We need a lid for the open side of a robot's lower arm, a hollow casting with a cable harness inside. Take the shoulder axis as datum, z along the arm. The casting's flat face has three openings: a 140 mm round one on the axis, and two 72 mm wide ones from z = 120 to 310 and from z = 350 to 550.

M4 threads, 10 mm deep, are at (±84, 0), (±48.2, −68.8), and at x = ±47 for z = 159.5, 294.5, 429.5 and 564.5. Stay within 100 mm of the centre line up to z = 200, within 65 mm of it above that, and between z = −100 and 600. The lid swings with the arm at up to 190°/s and carries no load beyond a knock or a hand. It comes off for harness service. Make 40 a year.

A flat lid is enough, since the harness lies inside the casting. Aluminium 5052 sheet, 2 mm thick, keeps the swinging weight low and spans the openings without ribs. The widest is the round one: a hand's push of 200 N in the middle of its 140 mm bends the sheet by about 0.9 mm, reckoned as a disc that only rests on its edge. It is laser-cut, with no bends and no tooling.

The outline follows the openings and leaves a rim for the screws. At the foot it is an arc of 96 mm radius: the screws at 84 mm sit 14 mm outside the round opening's edge and 12 mm inside the lid's. Above that it narrows to 116 mm, which leaves 11 mm beside the screws at x = ±47, and it ends at z = 590, 40 mm past the last opening.

Twelve 4.5 mm holes take M4 button screws. In the two rows along the arm they are 135 mm apart, and the widest gap, from the screws at (±84, 0) to the rows, is 164 mm, so the thin sheet lies flat and doesn't rattle.

The part in OpenSCAD (millimetres):

```openscad
// Arm cover. The origin is on the shoulder axis; x runs across the arm, y along it (the brief's z), and z through the sheet.

$fn = 192;
eps = 0.01;

thick = 2;
clearance = 4.5;  // M4

function polar(r, angle) = [r * cos(angle), r * sin(angle)];

function grid(us, vs) = [for (u = us, v = vs) [u, v]];

function row(pitch, count, middle = 0) =
    [for (k = [0 : count - 1]) middle + (k - (count - 1) / 2) * pitch];

// An outline from its half on the side of +u.
function both(half) = concat(
    half,
    [for (i = [len(half) - 1 : -1 : 0]) [-half[i][0], half[i][1], half[i][2]]]
);

cover = both([[96, -96, 96], [96, 45, 60], [58, 170, 200], [58, 590, 30]]);
cover_screws = concat(
    [for (a = [0, 180, 235, 305]) polar(84, a)],
    grid([-47, 47], row(135, 4, 362))
);

function xy(p) = [p[0], p[1]];
function unit(v) = v / norm(v);

// The arc that rounds corner p, between its neighbours.
function corner(before, p, after) =
    let (
        a = unit(xy(before) - xy(p)),
        b = unit(xy(after) - xy(p)),
        r = p[2],
        half = acos(a * b) / 2,
        centre = xy(p) + unit(a + b) * r / sin(half),
        start = xy(p) + a * r / tan(half) - centre,
        from = atan2(start[1], start[0]),
        sweep = sign(cross(-a, b)) * (180 - 2 * half),
        steps = ceil(abs(sweep) * $fn / 360)
    )
    [for (i = [0 : steps]) centre + polar(r, from + sweep * i / steps)];

// A face from corners [u, v, radius].
module outline(points) {
    n = len(points);
    polygon([
        for (i = [0 : n - 1])
            each corner(points[(i + n - 1) % n], points[i], points[(i + 1) % n])
    ]);
}

difference() {
    linear_extrude(height = thick)
        outline(cover);

    for (at = cover_screws)
        translate([at[0], at[1], -eps])
            cylinder(d = clearance, h = thick + 2 * eps);
}
```
